- Purpose: join the two cheeks of a short mast that carries a lifting boom, one piece near the front edges and one near the rear.
- Datum: the top face of the mast's foot plate.
- The cheeks are 12 mm plates, 120 mm apart between their inner faces. They lean 8° rearward and end 522 mm above the datum.
- The boom's pivot runs across, 462 mm up, in a 70 mm tube welded through both cheeks.
- Worst twist: 500 N pushed sideways on a pane 3.06 m ahead of the pivot, or 1.5 kNm about the mast.
- Used outdoors. Two per machine, 300 a year.

Two separate cheeks would twist easily. Closing the front and rear turns them into a box, and a rectangle of plate is enough for that: 120 × 474 × 10 mm, laser cut from S355 and welded in.

The width fills the space between the cheeks. Leaning at 8°, the 474 mm length reaches about 469 mm above the foot, just past the pivot's axis, so the box continues up to where the load enters.

With the webs about 133 mm apart, the box encloses roughly 132 × 133 mm. The shear is 1.5 kNm / (2 × 17,500 mm² × 10 mm), or about 4 MPa, and about 5 MPa at the drain notch, where 100 of the 120 mm are left. Strength is ample.

The bottom edge is cut square. At 8° it leaves a wedge of 10 × sin 8° = 1.4 mm, which the weld fills, so no bevelling is needed.

The box is open at the top, and the foot plate has no hole inside it, so behind an unbroken bottom edge rain would stand in the mast and rust it from within. A half-round notch of 10 mm radius in the middle of each web's bottom edge lets the water out to the front and rear. The weld must leave it open.

The model, in CadQuery:

```python
"""Mast web, drawn lying flat: y runs up the web from its bottom edge, which stands on the foot plate, and z through its thickness."""

import cadquery as cq

PIVOT = (1380, 1205)
DECK_Z = 723
HEAVY_T = 20
FOOT_TOP = DECK_Z + HEAVY_T
MAST_X = 60
MAST_WEB_T = 10
DRAIN_R = 10  # half-round notch in the bottom edge; the weld leaves it open

result = (
    cq.Workplane("XY")
    .moveTo(DRAIN_R, 0)
    .lineTo(MAST_X, 0)
    .lineTo(MAST_X, PIVOT[1] + 12 - FOOT_TOP)
    .lineTo(-MAST_X, PIVOT[1] + 12 - FOOT_TOP)
    .lineTo(-MAST_X, 0)
    .lineTo(-DRAIN_R, 0)
    .threePointArc((0, DRAIN_R), (DRAIN_R, 0))
    .close()
    .extrude(MAST_WEB_T)
)
```
